This part connects a 100 mm extraction hose to the top of a router's head. The head's flat roof is 3 mm sheet with a round 94 mm hole, whose centre is the datum. The hose comes from above in a loop behind the head, and moves with it. It has to slide on by at least 60 mm all round to take a clamp. Air flow is 600 m³/h, loaded with chips that settle below 20 m/s. Expect the hose to pull with up to 100 N. The joint to the roof must be tight and permanent. One per machine, 120 a year.

A piece of stock steel tube, 100 x 2 mm, fits the hose directly. Its 96 mm bore carries 600 m³/h at 23 m/s, so chips stay in the air.

I lean it 40 degrees to the rear, toward the hose's loop, which then needs a gentler bend. A single mitre cut on the saw makes that angle, and the tube is welded round the cut to the roof. The axis is 110 mm long. On the short side 110 - 50 x tan 40° = 68 mm remain, enough for the 60 mm of hose. The mitred end is an oval about 131 x 100 mm, so it surrounds the 94 mm hole with room for the weld. The hose's pull is no strain on a tube of this size.

CAD program (CadQuery, mm):

```python
"""Dust outlet, drawn with its axis upright: the origin is the centre of the roof's hole, on the roof's upper face.
Fitted, it leans 40 degrees toward +x, the rear, which brings the slanting cut level on the roof."""

import math

import cadquery as cq

DUST_OUTLET = (100, 2, 110)
OUTLET_LEAN = 40


d, wall, length = DUST_OUTLET
rise = d * math.tan(math.radians(OUTLET_LEAN))

# everything below the slanting cut
below = (
    cq.Workplane("XZ")
    .polyline([(-d, -rise), (d, rise), (d, -2 * d), (-d, -2 * d)])
    .close()
    .extrude(d, both=True)
)

piece = (
    cq.Workplane("XY", origin=(0, 0, -d))
    .circle(d / 2)
    .circle(d / 2 - wall)
    .extrude(d + length)
    .cut(below)
)

result = piece
```
